This is the fixed housing of a robot joint reducer. Heights are in mm from its motor-side end.

- Robot castings centre on 207 mm, from 0 to 17 and over 15 mm beyond the flange. M10 bolts on a 226 mm circle: at 15° and every 30° on, and at 30°, 120°, 210° and 300°. The fit is tight and must be parted without levers.
- Forty steel pins, 7 mm thick, roll on a 165 mm circle between heights 29 and 59, the first at 5.5°. Discs orbit inside them out to radius 82.0.
- Two bearing outer rings, 190 × 17, back onto heights 29 and 59 and slide in.
- A rotary seal, 198 × 8, lies from 79.5 to 87.5.
- Shock torque 5,390 N m; tilting moment 2,450 N m; up to 60 °C; grease inside.
- The maker has no profile grinder.
- 12,000 a year.

The pins, bearings and pilots must all share one axis, and the seats must keep their fit at 60 °C. Ductile iron expands nearly like the steel rings, and sand casting gives the stepped shape.

The pin ring is the narrowest bore, 164.6 mm, so a broach passes straight through and cuts all forty half-round grooves at once. Its lands clear the discs by 0.3 mm. Located by the grooves, the lands, seats and spigots are then ground; undercuts 2 mm wide let the wheel run out at the bearing shoulders.

The flange is 245 mm across and 18 thick, which leaves 4 mm of iron outside the 11 mm bolt holes. The shock puts 5,390 / 0.113 = 48 kN on the bolt circle, so with friction of 0.15 each of the sixteen bolts needs 20 kN of preload. Two M10 jacking threads part the fit.

CAD program (CadQuery, mm):

```python
"""Case."""

import math
import cadquery as cq

EDGE = 0.5  # broken edges and small lead-ins
LEAD = 1  # lead-in of bearing seats and spigots
PINS = 40
PIN_CIRCLE = 165
PIN_D = 7
PIN_PHASE = 5.5  # direction of the first groove
ECCENTRIC_W = 15
RING_Z = 29  # underside of the pin ring
MID_Z = RING_Z + ECCENTRIC_W
RING_TOP = MID_Z + ECCENTRIC_W
MAIN_OD = 190
MAIN_HOUSING = MAIN_OD + 0.015  # H6, the outer rings slide in
UNDERCUT = 0.5  # grinding relief at the outer rings' shoulders
UNDERCUT_W = 2
FLANGE_D = 245
FLANGE_T = 18
FLANGE_Z = 17  # height of the spigot that centres the motor plate
FLANGE_TOP = FLANGE_Z + FLANGE_T
PILOT_D = 207  # h7, both sides of the flange
PILOT_BLEND = 0.3  # into the flange; the lead-in of the robot's bore clears it
BAND_TOP = FLANGE_TOP + 15
BODY_D = 206
CASE_TOP = FLANGE_TOP + 53
RING_BORE = 164.6
BOLT_CIRCLE = 226
BOLT_HOLE = 11  # ISO 273 clearance for M10
BOLT_ANGLES = sorted([*range(15, 360, 30), *range(30, 360, 90)])
JACK_THREAD = 10
JACK_ANGLES = (150, 330)
SEAL_OD = 198
SEAL_W = 8
SEAL_Z = CASE_TOP - EDGE - SEAL_W


def polar(radius, angle):
    return radius * math.cos(math.radians(angle)), radius * math.sin(math.radians(angle))


PIN_ANGLES = [PIN_PHASE + 360 * k / PINS for k in range(PINS)]
PIN_POINTS = [polar(PIN_CIRCLE / 2, angle) for angle in PIN_ANGLES]
BOLT_POINTS = [polar(BOLT_CIRCLE / 2, angle) for angle in BOLT_ANGLES]
JACK_POINTS = [polar(BOLT_CIRCLE / 2, angle) for angle in JACK_ANGLES]


def revolved(*points):
    """A body through (radius, z) points, revolved about z."""
    return cq.Workplane("XZ").polyline(points).close().revolve(360, (0, 0, 0), (0, 1, 0))


def through_bore(diameter, low, high, edge=EDGE):
    """A bore with a lead-in at each end."""
    radius = diameter / 2
    return revolved((0, low), (radius + edge, low), (radius, low + edge), (radius, high - edge), (radius + edge, high), (0, high))


def copies(tool, points):
    """The tool at each of the points."""
    return cq.Workplane("XY").pushPoints(points).eachpoint(lambda loc: tool.val().moved(loc))


flange, pilot, body, seat, seal, ring = (d / 2 for d in (FLANGE_D, PILOT_D, BODY_D, MAIN_HOUSING, SEAL_OD, RING_BORE))
relief = seat + UNDERCUT
outside = [(pilot - LEAD, 0), (pilot, LEAD), (pilot, FLANGE_Z), (flange - LEAD, FLANGE_Z), (flange, FLANGE_Z + LEAD),
           (flange, FLANGE_TOP - LEAD), (flange - LEAD, FLANGE_TOP), (pilot, FLANGE_TOP), (pilot, BAND_TOP - EDGE),
           (body, BAND_TOP), (body, CASE_TOP - EDGE), (body - EDGE, CASE_TOP)]
inside = [(seal + EDGE, CASE_TOP), (seal, CASE_TOP - LEAD), (seal, SEAL_Z), (seat + EDGE, SEAL_Z), (seat, SEAL_Z - EDGE),
          (seat, RING_TOP + UNDERCUT_W), (relief, RING_TOP + UNDERCUT_W), (relief, RING_TOP), (ring, RING_TOP),
          (ring, RING_Z), (relief, RING_Z), (relief, RING_Z - UNDERCUT_W), (seat, RING_Z - UNDERCUT_W),
          (seat, LEAD), (seat + LEAD, 0)]

# half-round pin grooves, broached instead of form-ground, with the pins' lead-ins
groove = revolved((0, RING_Z), (PIN_D / 2 + EDGE, RING_Z), (PIN_D / 2, RING_Z + EDGE), (PIN_D / 2, RING_TOP), (0, RING_TOP))

case = (
    revolved(*outside, *inside)
    .edges("%CIRCLE")
    .filter(lambda e: abs(e.radius() - pilot) < 0.01 and FLANGE_Z - EDGE < e.Center().z < FLANGE_TOP + EDGE)
    .fillet(PILOT_BLEND)
    .cut(copies(groove, PIN_POINTS))
    .cut(copies(through_bore(BOLT_HOLE, FLANGE_Z, FLANGE_TOP), BOLT_POINTS))
    .cut(copies(through_bore(JACK_THREAD, FLANGE_Z, FLANGE_TOP), JACK_POINTS))
)

result = case
```
